A small robot's battery lies flat on its floor plate and needs a stop at each end to keep it from sliding when the robot is knocked.

Requirements, with the stop's battery-side face as y = 0, y away from the battery, and the floor plate's top as z = 0:

- The battery is 34 mm wide and 26 mm high, on a 2 mm pad. A 2 mm foam pad goes between it and the stop.
- At one end two 3.5 mm leads leave the battery at z = 23 and run straight out over the stop.
- M3 screws come up through the 3 mm floor plate at x = ±9, y = 10. There is no room for a spanner above, and one stop is removed to change the battery.
- Load: 130 g at 10 g, 13 N.
- 400 a year, both ends alike.

An angle is enough: an upright face for the battery and a foot for the screws. It is laser-cut from 2 mm 5052-H32 and bent once to a 2 mm inside radius.

The leads limit the height. Their underside is at z = 21.25, so an 18 mm upright passes 3 mm below them and still covers more than half the battery's end. The width is 30 mm, just inside the battery's 34.

With no spanner room above, the foot carries clinch nuts, and the stop comes off with a screwdriver from below. Their 4.2 mm holes are drilled in a jig after bending. The foot is 15 mm long, which keeps a 6.3 mm nut clear of both the bend and the edge.

Pushed at the battery's mid-height, 15 mm up, the upright sees at most 13 N x 15 mm on a 30 x 2 mm section: 10 MPa. The free corners are rounded to 2 mm.

The part in CadQuery (millimetres):

```python
"""Battery stop."""

import cadquery as cq

SHEET_T = 2
BEND_R = 2
CORNER_R = 2
CLINCH_HOLE = 4.2  # for an M3 self-clinching nut
STOP_W, STOP_H, STOP_FOOT = 30, 18, 15  # a padded stop at each end of the battery
STOP_BOLTS = [(-9, 10), (9, 10)]  # from the stop's face


def angle_section(foot, height):
    """Section of an angle that stands on the x axis, its outer face on the y axis and its foot toward +x."""
    bend = BEND_R + SHEET_T
    return (
        cq.Workplane("YZ")
        .moveTo(bend, 0)
        .lineTo(foot, 0)
        .lineTo(foot, SHEET_T)
        .lineTo(bend, SHEET_T)
        .tangentArcPoint((SHEET_T, bend), relative=False)
        .lineTo(SHEET_T, height)
        .lineTo(0, height)
        .lineTo(0, bend)
        .tangentArcPoint((bend, 0), relative=False)
        .close()
    )


stop = (
    angle_section(STOP_FOOT, STOP_H)
    .extrude(STOP_W / 2, both=True)
    .edges("(|Y and >Z) or (|Z and >Y)")
    .fillet(CORNER_R)
)
holes = cq.Workplane("XY").pushPoints(STOP_BOLTS).circle(CLINCH_HOLE / 2).extrude(SHEET_T)

result = stop.cut(holes)
```
